A drone's rear lift motor hangs under the tail boom, and a pair of these pieces, one on each side, joins the motor's seat to a clamp on the boom; 120 are needed a year. From the motor's axis and the underside of the seat, with x forward and z up, the seat has M3 threads at x = ±10, z = 3, and the clamp has M3 threads at x = 32 and 42, z = 70.5, both on flat flanks 42 mm apart. Under the seat, the motor's turning bell is 47 mm across and begins at z = -7. The motor lifts with up to 40 N and reacts 1.0 N·m about its vertical axis, outdoors, and mass at the tail must stay low.

The four threads lie in one plane, so a flat plate joins them without bends. It is laser-cut from 2 mm 5052 sheet, then tumbled and anodised.

Each plate carries 20 N of lift. The motor's torque adds about 1.0 N·m / 44 mm = 23 N fore and aft. These give stresses of the order of 10 MPa, so strength doesn't set the outline. It is a broad slanting web, 42 mm wide at the seat, that leans forward to the clamp and keeps the motor from swinging fore and aft.

Two holes of 26 and 24 mm take out metal that does little. The narrowest strip beside them is still 5.5 mm, and 8 mm stays between them. Corners are rounded to 4 mm. The screw holes are 3.4 mm, and the plate is the same on both faces, so one cut serves left and right.

The part in CadQuery (millimetres):

```python
"""Rear plate. One of two that hang the rear motor's seat from its clamp; the origin lies in the middle of the sheet's thickness, 22 mm to the side of the motor's axis and level with the seat's underside."""

import cadquery as cq

M3_CLEAR = 3.4
BOOM_D = 25
CLAMP_WALL = 2.5
LUG = 9
TAIL_Z = 220
TAIL_D = 30
REAR_CLAMP_X = -893
REAR_MOTOR_X = -930
REAR_MOTOR_Z = 136
REAR_PLATE_T = 2
SEAT = (30, 6)
SEAT_SCREWS = (10, -10)
CLAMP_LENGTHS = {BOOM_D: 30, TAIL_D: 22}


def clamp_holes(d):
    """x and z of the plates' screws and of the pinch screws."""
    return [[(way * (CLAMP_LENGTHS[d] / 2 - 6), z) for way in (1, -1)] for z in (d / 2 + CLAMP_WALL - 4, -d / 2 - LUG / 2)]


x, z = REAR_CLAMP_X - REAR_MOTOR_X, TAIL_Z - REAR_MOTOR_Z
front = x + CLAMP_LENGTHS[TAIL_D] / 2
screws = [(x + a, z - b) for a, b in clamp_holes(TAIL_D)[0]] + [(a, SEAT[1] / 2) for a in SEAT_SCREWS]

plate = (
    cq.Workplane("XZ")
    .polyline([(-21, -3), (21, -3), (21, 14), (front, z - 22), (front, z - 8), (10, z - 8), (-21, 22)])
    .close()
    .extrude(REAR_PLATE_T / 2, both=True)
    .edges("|Y")
    .fillet(4)
)

result = (
    plate.pushPoints(screws)
    .circle(M3_CLEAR / 2)
    .cutThruAll()
    .pushPoints([(2, 25)])
    .circle(26 / 2)
    .cutThruAll()
    .pushPoints([(20, 53)])
    .circle(24 / 2)
    .cutThruAll()
)
```
